A tile cutter's carriage is made of two identical halves, one on each rail, joined by the lever's pivot pin. Design the half; we need 40,000 a year.

Datum: where the rail's axis and the pivot's axis cross. z runs along the pivot towards the lever. On the rail runs a ball bush 28 mm in diameter and 37 mm long, kept by DIN 472 28 x 1.2 circlips, with a wiper plugged 4.8 mm into each end. The pin is 16 m6 and ends at z 19. The lever's shim lies at z 35.45 and must run parallel to the rail.

The lever stops by two lugs, 15 to 24 mm from the pivot and from z 29 upwards. They need faces 8.5 mm apart at z 0, closing by 1.5° a side towards the lever. Loads: 1,125 N lift through the pin, and 38 N·m on the stops if someone leans there. Grit, damp.

The half is a sleeve for the bush with a drum standing on it for the pin. Die-cast A380 forms both, with a slide drawn from each end of the sleeve.

Bush, clip grooves, wipers and 0.4 mm of air at each end add up to a sleeve 50 mm long. It is 34 mm across, which leaves 3 mm of wall round the bush. The bush seat is bored to 28.02 mm. The pin's seat is then bored square to it, from z 18, which keeps 4 mm of metal between the two bores. The drum's end is milled as the thrust face.

The stop faces are the two sides of one ledge, 24.5 mm long. It runs down the drum to the sleeve, so the lugs' push goes into the sleeve and not into a thin tab. The casting's own 1.5° draft matches the lugs, and they meet flat without machining.

Opposite the ledge a boss takes an M6 set screw, which locks the pin and lets the halves line up on the rails first.

CAD program (CadQuery, mm):

```python
"""Carriage."""

import cadquery as cq

DRAFT = 1.5  # degrees, on die castings
RAIL_Y = 49
SLEEVE_D, SLEEVE_L = 34, 50
BUSH_L, BUSH_SEAT = 37, 28.02  # linear ball bush in an H7 seat
CLIP_GROOVE_D = 29.4
CLIP_GROOVE_W = 1.3
DRUM_R, LOCK_BOSS_L, LOCK_BOSS_W = 15, 16.5, 13
PIVOT_SEAT = 16.03
PIVOT_SEAT_END = 31
LOCK_D = 6
LOCK_Y = 22
HUB_W = 26
SHIM_T = 0.5
HUB_PLAY = 0.1
DRUM_FACE = (HUB_W + HUB_PLAY) / 2 + SHIM_T
LEDGE_L, LEDGE_T = 24.5, 8.5  # the lever's lugs stop on it


def carriage_casting():
    """One half: x along its sleeve, z from the sleeve's axis toward the lever."""
    reach = RAIL_Y - DRUM_FACE  # the milled face
    drum = cq.Workplane("XY").circle(DRUM_R).extrude(reach, taper=DRAFT)
    ledge = (
        cq.Workplane("XY", origin=(LEDGE_L / 2, 0, 0))
        .placeSketch(cq.Sketch().rect(LEDGE_L, LEDGE_T).vertices().fillet(2))
        .extrude(reach, taper=DRAFT)
    )
    lock_boss = (
        cq.Workplane("XY", origin=(-LOCK_BOSS_L / 2, 0, 0))
        .placeSketch(cq.Sketch().rect(LOCK_BOSS_L, LOCK_BOSS_W).vertices().fillet(2.5))
        .extrude(reach, taper=DRAFT)
    )
    sleeve = cq.Workplane("YZ").circle(SLEEVE_D / 2).extrude(SLEEVE_L / 2, both=True)
    return drum.union(ledge).union(lock_boss).union(sleeve)


bush_seat = cq.Workplane("YZ").circle(BUSH_SEAT / 2).extrude(SLEEVE_L / 2, both=True)
clip_groove = cq.Workplane("YZ").circle(CLIP_GROOVE_D / 2).extrude(CLIP_GROOVE_W / 2, both=True)
groove_x = (BUSH_L + CLIP_GROOVE_W) / 2
pivot_seat = (
    cq.Workplane("XY", origin=(0, 0, RAIL_Y - PIVOT_SEAT_END))
    .circle(PIVOT_SEAT / 2)
    .extrude(PIVOT_SEAT_END)
)
lock_hole = (
    cq.Workplane("YZ", origin=(0, 0, RAIL_Y - LOCK_Y))
    .circle(LOCK_D / 2)
    .extrude(-LOCK_BOSS_L)  # M6
)

result = (
    carriage_casting()
    .cut(bush_seat)
    .cut(clip_groove.translate((-groove_x, 0, 0)))
    .cut(clip_groove.translate((groove_x, 0, 0)))
    .cut(pivot_seat)
    .cut(lock_hole)
)
```
